A toy walking robot of building blocks needs a flat, open base piece. Two make its deck and one ties its motors and side rails together. Origin: centre of the piece, z up.

- Upright pins at x = ±16, y = ±8 and ±24 mm.
- Pins along x at y = ±16, through both sides that lie at x = ±16.
- Pins along y at x = 8, through both ends that lie at y = ±24. They enter from inside.
- Pins: 4.8 mm shank; a collar 6 mm across and up to 1.8 mm long, centred 4 mm from the middle of the wall it joins; sprung lips of 5.3 mm that open 7.1 mm from the collar's centre.
- Neighbouring blocks start 4.1 mm from the middle of each wall.
- The middle stays open for a hanging beam 7.4 mm wide and for nuts under a circuit board.
- Load: the robot's weight, 2.4 N.
- 30,000 a year, from tools with at most four side cores.

Pins come from three directions, so the piece is a ring of square section, 7.8 mm each way and 39.8 x 55.8 mm outside. At 30,000 a year it is moulded in ABS.

The tool parts in the middle plane, with 0.5° of draft both ways. The upright holes form along the draw, and one side core for each side makes the rest, which uses all four.

On the long sides, upright and sideways holes alternate every 8 mm. They never cross, and 3.1 mm of wall stays between the bores. Each hole is 4.9 mm, with a recess 0.8 mm deep for collar or lips.

Inside the window such recesses would be undercuts. There they become grooves 6.2 mm wide that run the full height, so the window's core can draw. The short sides have shallow pockets between their holes. The spare holes keep to the 8 mm grid for other builds.

The part in FreeCAD (millimetres):

```python
"""Frame."""

import FreeCAD as App
import Part
from FreeCAD import Vector
from math import cos, radians, sin, tan

PITCH = 8
BEAM_T = 7.8
HOLE_D, RECESS_D, RECESS_DEPTH, RECESS_DRAFT = 4.9, 6.2, 0.8, 2
DRAFT = 0.5
FRAME_HOLES_X, FRAME_HOLES_Y = 5, 7
FRAME_X, FRAME_Y = (FRAME_HOLES_X - 1) * PITCH, (FRAME_HOLES_Y - 1) * PITCH
WEB_POCKET_L, WEB_POCKET_H, WEB_POCKET_WAIST, WEB_POCKET_DEPTH = 24, 6, 3, 0.8
EDGE_BLEND = 0.3


def polar(start, length, angle):
    return start[0] + length * cos(radians(angle)), start[1] + length * sin(radians(angle))


def pin_hole(recesses=(1, -1)):
    """A pin hole through one beam's thickness, with the recesses for collar and lip."""
    hole = Part.makeCylinder(HOLE_D / 2, PITCH, Vector(0, 0, -PITCH / 2))
    flare = RECESS_DEPTH * tan(radians(RECESS_DRAFT))
    for end in recesses:
        base = Vector(0, 0, end * (BEAM_T / 2 - RECESS_DEPTH))
        hole = hole.fuse(
            Part.makeCone(RECESS_D / 2 - 2 * flare, RECESS_D / 2, 2 * RECESS_DEPTH, base, Vector(0, 0, end))
        )
    return hole.removeSplitter()


def frame_side(turn):
    """The middle plane of one of the frame's sides, its Z pointing outward, and the places of its three holes."""
    short = turn % 180 != 0
    out = Vector(*polar((0, 0), 1, turn), 0)
    up = Vector(0, 0, 1)
    plane = App.Placement(out * ((FRAME_Y if short else FRAME_X) / 2), App.Rotation(up.cross(out), up, out, "ZXY"))
    return plane, [Vector(k * PITCH * (1 if short else 2), 0, 0) for k in (-1, 0, 1)]


def frame_side_holes(turn):
    """The holes through one side of the frame; the short sides have pockets between the holes' rings."""
    plane, spots = frame_side(turn)
    cutter = pin_hole(recesses=(1,))
    holes = [cutter.translated(spot) for spot in spots]
    if turn % 180:
        bottom = BEAM_T / 2 - WEB_POCKET_DEPTH
        pockets = Part.makeBox(
            WEB_POCKET_L, WEB_POCKET_H, 2 * WEB_POCKET_DEPTH, Vector(-WEB_POCKET_L / 2, -WEB_POCKET_H / 2, bottom)
        )
        waist = Part.makeBox(
            WEB_POCKET_L + 2,
            WEB_POCKET_WAIST,
            2 * WEB_POCKET_DEPTH + 2,
            Vector(-WEB_POCKET_L / 2 - 1, -WEB_POCKET_WAIST / 2, bottom - 1),
        )
        pockets = pockets.cut(waist)
        for spot in spots:
            ring = Part.makeCylinder(BEAM_T / 2, 2 * WEB_POCKET_DEPTH + 2, spot + Vector(0, 0, bottom - 1))
            pockets = pockets.cut(ring)
        holes += pockets.Solids
    return Part.makeCompound(holes).transformed(plane.toMatrix())


def window_block(length, width, x=0, y=0):
    """A block on the XY plane that widens upward by the draft."""
    height = PITCH / 2
    sections = []
    for z in (0, height):
        dx = length / 2 + z * tan(radians(DRAFT))
        dy = width / 2 + z * tan(radians(DRAFT))
        corners = [(-dx, -dy), (dx, -dy), (dx, dy), (-dx, dy), (-dx, -dy)]
        sections.append(Part.makePolygon([Vector(x + px, y + py, z) for px, py in corners]))
    return Part.makeLoft(sections, True, True)


def frame_window():
    """The window; its walls have grooves in place of recesses."""
    window = window_block(FRAME_X - BEAM_T, FRAME_Y - BEAM_T)
    grooves = []
    for k in (-1, 0, 1):
        grooves.append(window_block(RECESS_D, FRAME_Y - BEAM_T + 2 * RECESS_DEPTH, x=k * PITCH))
        grooves.append(window_block(FRAME_X - BEAM_T + 2 * RECESS_DEPTH, RECESS_D, y=k * 2 * PITCH))
    window = window.multiFuse(grooves).removeSplitter()
    return window.fuse(window.mirror(Vector(0, 0, 0), Vector(0, 0, 1))).removeSplitter()


def frame_outline(z):
    """The frame's rounded outline at a height, drawn in by the draft."""
    radius = BEAM_T / 2 - z * tan(radians(DRAFT))
    arcs = []
    for i, (sx, sy) in enumerate([(1, 1), (-1, 1), (-1, -1), (1, -1)]):
        centre = Vector(sx * FRAME_X / 2, sy * FRAME_Y / 2, z)
        arcs.append(Part.makeCircle(radius, centre, Vector(0, 0, 1), 90 * i, 90 * (i + 1)))
    edges = []
    for arc, following in zip(arcs, arcs[1:] + arcs[:1]):
        start = arc.valueAt(arc.LastParameter)
        end = following.valueAt(following.FirstParameter)
        edges += [arc, Part.makeLine(start, end)]
    return Part.Wire(edges)


window, upright, sideways = frame_window(), pin_hole(), [frame_side_holes(turn) for turn in (0, 90, 180, 270)]
frame = Part.makeLoft([frame_outline(0), frame_outline(BEAM_T / 2)], True, True)
frame = frame.makeFillet(EDGE_BLEND, [e for e in frame.Edges if e.CenterOfMass.z > BEAM_T / 2 - 0.01])
frame = frame.fuse(frame.mirror(Vector(0, 0, 0), Vector(0, 0, 1))).removeSplitter()
frame = frame.cut(window)
for x in (-FRAME_X / 2, FRAME_X / 2):
    for k in (-1.5, -0.5, 0.5, 1.5):
        frame = frame.cut(upright.translated(Vector(x, k * 2 * PITCH, 0)))
for holes in sideways:
    frame = frame.cut(holes)

result = frame.removeSplitter()
Part.show(result)
```
